Two of a quadcopter's four rotors turn clockwise, seen from above, each with two folding blades. The other two turn anticlockwise and must give equal thrust at equal speed. Needed: the clockwise blade.
- Propeller: 533 mm across, 254 mm pitch.
- Pivot: a 5 mm steel shoulder, parallel to the shaft and 17 mm from it.
- The blade's root lies between two plates 6.0 mm apart, with a 0.8 mm friction washer, 14 mm across, on each side. The lower plate is sprung: it presses up with 30 N at each pivot and can give about 0.3 mm.
- It swings freely to both sides when stowed, and pulls straight in flight.
- Full thrust: 22.5 N a blade at 4,800 rpm, for seconds.
- Light, and repeatable enough to balance in pairs.
- 40,000 a year, used in rain and sun.

Repeatable weight and a twisted shape at 40,000 a year call for moulding; glass-filled nylon gives the stiffness. To match thrust on both hands, the clockwise blade is the exact mirror image of the anticlockwise shape.

The root is flat, 4.4 mm thick, which fills the 6.0 mm gap with its two washers. It is rounded to 9 mm about the pivot so that it can swing, and has a 5.2 mm hole.

The angle follows the pitch: 8.6° at the tip, 17° at 130 mm radius. Further in it is held to 24°, then flattens into the root. The chord grows to 52 mm at 97 mm radius and falls to 8 mm at the tip, while thickness drops from 4.2 to 1.2 mm.

The narrow place is where the blade leaves the root's taper, at 40 mm radius, about 20 × 4.2 mm. With the thrust at 70% of the radius, bending there is 22.5 N × 147 mm / 30 mm³, about 110 MPa, before centrifugal pull relieves it. Wet glass-filled nylon breaks at about 110 MPa too. That needs a spin test, with soaked blades.

A root cut off square at 36 mm radius would leave a sharp step, about 0.4 mm deep in the middle of the underside, which thrust puts in tension, and deeper toward the edges. A crack can start in that corner, and a 1 mm radius has no room in so shallow a step. So the root tapers into the blade within 9 mm, turning with it, and meets the middle of the underside at about 10°. The anticlockwise blade needs the same taper, which is asked of its designer.

The part in build123d (millimetres):

```python
"""Blade CW. The origin is on the pivot's axis, halfway through the root; x points outward and z up. Radii count from the shaft, at x = -17."""

import math
from build123d import *

PROP_D, PROP_PITCH, BLADE_PIVOT = 533, 254, 17
BLADE_ROOT_R = 9
BLADE_ROOT_T = 4.4
PIVOT_D = 5
BLADE_ROWS = [(30, 16, 4.0, 0), (38, 19, 4.2, 5), (52, 33, 4.2, 17), (72, 48, 4.0, 24), (97, 52, 3.8, 24), (130, 48, 3.2, 24), (170, 40, 2.6, 24),
              (210, 31, 2.1, 24), (240, 23, 1.7, 24), (257, 16, 1.4, 24), (PROP_D / 2, 8, 1.2, 24)]  # radius, chord, thickness, steepest angle
Z = Vector(0, 0, 1)
CUT = Mode.SUBTRACT


def tan(degrees):
    return math.tan(math.radians(degrees))


def oblong(x0, x1, y0, y1):
    return [(x0, y0), (x1, y0), (x1, y1), (x0, y1)]


def outline(points, radius=0, plane=Plane.XY):
    """A polygon with round corners; radius is one size, or one for each corner."""
    corners = [Vector(*p) for p in points]
    if not radius:
        return plane * Face(Wire.make_polygon(corners))
    radii, arcs = radius if isinstance(radius, list) else [radius] * len(corners), []
    for a, b, c, r in zip(corners[-1:] + corners, corners, corners[1:] + corners[:1], radii):
        u, v = (a - b).normalized(), (c - b).normalized()
        half = math.acos(u.dot(v)) / 2
        arcs.append((b + u * (r / math.tan(half)), b + (u + v).normalized() * (r / math.sin(half) - r), b + v * (r / math.tan(half))))
    edges = [e for p, q in zip(arcs, arcs[1:] + arcs[:1]) for e in (Edge.make_three_point_arc(*p), Edge.make_line(p[2], q[0]))]
    return plane * Face(Wire(edges))


def rod(at, way, d, length, draft=0):
    plane = Plane(Vector(at), z_dir=way)
    return Solid.make_cone(d / 2, d / 2 - length * tan(draft), length, plane) if draft else Solid.make_cylinder(d / 2, length, plane)


def posts(places, z0, z1, d, draft=0):
    """Bosses or holes along z, d across at z0."""
    return [rod((x, y, z0), Z if z1 > z0 else -Z, d, abs(z1 - z0), draft) for x, y in places]


def spot(place, x=0, y=0, z=0):
    return (place * Pos(x, y, z)).position


def blade_section(hand, radius, chord, thick, steepest):
    angle = min(steepest, math.degrees(math.atan(PROP_PITCH / (2 * math.pi * radius))))
    upper, land = min(0.8, 0.5 + steepest / 80), 0.45
    place = Pos(radius - BLADE_PIVOT, 0, 0) * Rot(hand * angle, 0, 0)
    top, under = ([spot(place, 0, hand * chord * (0.5 - s), way * (land + f * share * (thick - 2 * land))) for s, f in ((0, 0), (0.12, 0.7), (0.35, 1), (0.7, 0.62), (1, 0))]
                  for way, share in ((1, upper), (-1, 1 - upper)))
    steps = [0, 0.13, 0.36, 0.7, 1]
    return Face(Wire([Edge.make_spline(top, parameters=steps), Edge.make_line(top[-1], under[-1]), Edge.make_spline(under, parameters=steps), Edge.make_line(under[0], top[0])]))


def make_blade_ccw():
    with BuildPart() as blade:
        loft([blade_section(1, *row) for row in BLADE_ROWS])
        root, r, t = oblong(-BLADE_ROOT_R, 31, -BLADE_ROOT_R, BLADE_ROOT_R), BLADE_ROOT_R - 0.5, BLADE_ROOT_T / 2
        with BuildPart():  # from x = 19 the root tapers into the blade and turns with it, so that no step is left
            extrude(outline(root, [r, 2, 2, r]), t, both=True)
            loft([Pos(x, 0, 0) * Rot(a, 0, 0) * outline(oblong(-12, 12, -h, h), plane=Plane.YZ) for x, h, a in ((-10, 2.6, 0), (17, 2.6, 0), (28, 0.3, 11))], ruled=True, mode=Mode.INTERSECT)
        add(posts([(0, 0)], -t, t, PIVOT_D + 0.2), mode=CUT)
    return blade.part


with BuildPart() as blade:
    add(make_blade_ccw())
    mirror(about=Plane.XZ, mode=Mode.REPLACE)

result = blade.part
```
